This left-hand handle lifts one side of a server's drive tray, taking 58 N, and folds flat over the outer drive; 20,000 are needed a year. All heights and distances count from its pivot axis. It turns on 4.0 mm shoulders on two tray walls whose outer faces are 170.9 mm apart, with a 0.7 mm washer gap at each. Folded, it must clear the drive's top at 10.6 mm and the lid at 20 mm. Between that drive and the next, a gap is free from 94.4 to 99.6 mm inboard, down to a height of 7.3 mm. Folded, it must also hook under 3 mm chassis pins that stand 5 mm outside each wall, reach in to 6 mm outboard and have their undersides at 4 mm. Raised by 93°, it meets wall tabs 9 mm outboard, and must leave the drive's carrier, which reaches 9.7 mm outboard, free to rise. A sprung dimple on the far wall, 52 mm inboard and 3 mm below the axis, holds the folded handle; it is 2.1 mm across where it enters the leg. Two grip pads are staked to the bar, each by two 2.5 mm pegs: one 70.5 mm inboard and 77 mm from the bar's middle, the other 81.5 mm inboard and 66 mm from it.

The handle is a U of 1.5 mm galvanised DX51D, made in a progressive die and tumbled, since hands hold it. Raised, its bar stands on edge and is 27 mm deep. Pulled in the middle, 58 × 178 / 4 over 185 mm³ gives 14 MPa; the knees need a pull test.

A finger lip turns down into the gap between the two drives, ending at 7.7 mm. With the handle at 90° that lip would stand in the carrier's way. At 93° it clears by about 3 mm, so the legs' upper edges slope by 3° to meet the stops flat.

Beyond each pivot the leg ends in a tail, bent outward. Its top is at 3.5 mm, so it lies under the chassis pin when folded and swings down and away when the handle rises. The pivot holes are 4.2 mm, which leaves 0.2 mm of play for punched edges.

The model, in CadQuery:

```python
"""Left handle, drawn as the right one and mirrored at the end.

Here x counts from the tray's middle and z from its floor; the finished handle's pivot axis lies at x = -204, z = 18.
"""

import cadquery as cq
from math import radians, tan

HOLE_PITCH = 101.6
PLUG_Y = HOLE_PITCH + 23.6
SIDES = (-1, 1)
FILM = 0.25
MATED_H = 8.45
OVERTRAVEL = 0.4
BOARD_Y, BOARD_T = PLUG_Y + MATED_H - OVERTRAVEL, 2.4
BACK_Y = BOARD_Y + BOARD_T
T = 1
STANDOFF_H = 3
NEAR_Y = -30
FAR_Y = BACK_Y + FILM + STANDOFF_H
DETENT_X, DETENT_Z, DETENT_D, DETENT_H = 152, 15, 1.6, 0.95  # a dimple that holds the folded handle
HANDLE_T, HANDLE_R, HANDLE_Z, HANDLE_NEAR = 1.5, 1.2, 30, -36
LEG_GAP = 0.7  # squeezes a wave washer, which keeps the handle where it is put
HANDLE_FAR = FAR_Y + T + LEG_GAP + HANDLE_T
HANDLE_MID, HANDLE_HALF = (HANDLE_NEAR + HANDLE_FAR) / 2, (HANDLE_FAR - HANDLE_NEAR) / 2
BAR_X0, BAR_X1, KNEE_X0, KNEE_X1, LIP_HALF, LIP_Z = 107.3, 134.5, 123, 147.5, 75, 25.7
PIVOT_X, PIVOT_Z, LEG_HALF = 204, 18, 9
HANDLE_SWING = 93  # just past upright, so that its lip clears the way of the outer carrier
PIVOT_D = 4.2
PAD_X = 115.5
PAD_Y = 84
PAD_PEGS = [(18, 7), (7, 18)]
PAD_PEG_D = 2.5


def outline(*corners, r=0.6):
    """A sketch from corners (x, y) or (x, y, radius)."""
    points = [c[:2] for c in corners]
    sketch = cq.Sketch().polygon(points + points[:1])
    for x, y, radius in [(*c, r)[:3] for c in corners]:
        if radius:
            sketch.reset().vertices(cq.selectors.NearestToPointSelector((x, y, 0))).fillet(radius)
    return sketch.reset()


def joggle(start, knee, end, step, angle, t, r):
    """Section of a strip that steps aside by two bends."""
    run, mitre = step / tan(radians(angle)), t * tan(radians(angle / 2))
    return outline((start, 0), (knee, 0, r + t), (knee + run, step, r), (end, step), (end, step + t),
                   (knee + run - mitre, step + t, r + t), (knee - mitre, t, r), (start, t), r=0)


def bend(at, ahead, toward, length, t, r):
    """A square bend that starts at the sheet edge whose middle is at."""
    hinge = cq.Vector(*ahead).cross(cq.Vector(*toward))
    axis_y = -(r + t / 2)
    return cq.Workplane(cq.Plane(at, hinge, ahead)).rect(length, t).revolve(90, (0, axis_y, 0), (1, axis_y, 0))


t, r = HANDLE_T, HANDLE_R
knee_z, top, low, tail = HANDLE_Z - r, PIVOT_Z + LEG_HALF, PIVOT_Z - LEG_HALF, PIVOT_X + 6
near_leg, flat, lip = NEAR_Y - T - LEG_GAP, HANDLE_HALF - t - r, BAR_X0 + t + r
heel = lambda x: (x, top + (x - PIVOT_X) * tan(radians(HANDLE_SWING - 90)))  # on the edge that meets the stop
leg = (
    outline((KNEE_X0, knee_z, 0), (KNEE_X0, 2, 3), (131, 2, 3), (131, low, 2), (PIVOT_X + 4, low, 2), (tail - 1, PIVOT_Z - 3.5),
            (tail, PIVOT_Z - 3.5, 0), (tail, PIVOT_Z + 3.5, 0), (tail - 1, PIVOT_Z + 3.5), (*heel(PIVOT_X + 4), 2),
            (*heel(187), 3), (182, top - 3.5, 3), (KNEE_X1, top - 3.5, 1.5), (KNEE_X1, knee_z, 0))
    .push([(PIVOT_X, PIVOT_Z)])
    .circle(PIVOT_D / 2, mode="s")
    .reset()
)

# the near leg steps in to the wall beside its knee, where it is least loaded
near = (
    cq.Workplane("XY", origin=(0, HANDLE_NEAR, 0))
    .placeSketch(joggle(KNEE_X0, KNEE_X1 + 3, tail, near_leg - t - HANDLE_NEAR, 45, t, r))
    .extrude(knee_z)
    .intersect(cq.Workplane("XZ").placeSketch(leg).extrude(-HANDLE_NEAR))
)
far = (
    cq.Workplane("XZ", origin=(0, HANDLE_FAR, 0))
    .placeSketch(leg)
    .extrude(t)
    .pushPoints([(DETENT_X, DETENT_Z)])
    .circle((DETENT_D + 2 * (DETENT_H - LEG_GAP) + 0.1) / 2)
    .cutBlind(t)
)

half = [(lip, LIP_HALF, 0), (lip + 1, LIP_HALF, 0), (lip + 3, LIP_HALF + 1.5, 2), (KNEE_X0, LIP_HALF + 1.5, 9), (KNEE_X0, flat, 0),
        (KNEE_X1, flat, 0), (KNEE_X1, 64.5, 6), (BAR_X1, 51.5, 6)]
handle = (
    cq.Workplane("XY", origin=(0, HANDLE_MID, HANDLE_Z))
    .placeSketch(outline(*half, *[(x, -y, radius) for x, y, radius in reversed(half)]))
    .extrude(t)
    .pushPoints([(PAD_X + u, s * (PAD_Y - v)) for u, v in PAD_PEGS for s in SIDES])
    .circle(PAD_PEG_D / 2 + 0.1)
    .cutBlind(t)
)
handle = (
    handle
    .union(bend((lip, HANDLE_MID, HANDLE_Z + t / 2), (-1, 0, 0), (0, 0, -1), 2 * LIP_HALF, t, r))  # lip for the fingers
    .union(
        cq.Workplane("XY", origin=(BAR_X0, HANDLE_MID, LIP_Z))
        .box(t, 2 * LIP_HALF, knee_z - LIP_Z, centered=(False, True, False))
    )
)
for out, y, side_leg in ((-1, near_leg - t / 2, near), (1, HANDLE_FAR - t / 2, far)):
    knee = bend(((KNEE_X0 + KNEE_X1) / 2, HANDLE_MID + out * flat, HANDLE_Z + t / 2), (0, out, 0), (0, 0, -1), KNEE_X1 - KNEE_X0, t, r)
    hook = bend((tail, y, PIVOT_Z), (1, 0, 0), (0, out, 0), 7, t, r)  # tail; it hooks under a stud of the server
    y0, y1 = y + out * (r + t / 2), y + out * 4
    tip = (
        cq.Workplane("YZ", origin=(tail + r, 0, 0))
        .placeSketch(outline((y0, PIVOT_Z - 3.5, 0), (y1, PIVOT_Z - 3.5), (y1, PIVOT_Z + 3.5), (y0, PIVOT_Z + 3.5, 0), r=1))
        .extrude(t)
    )
    handle = handle.union(knee).union(side_leg).union(hook).union(tip)

result = handle.mirror("YZ")
```
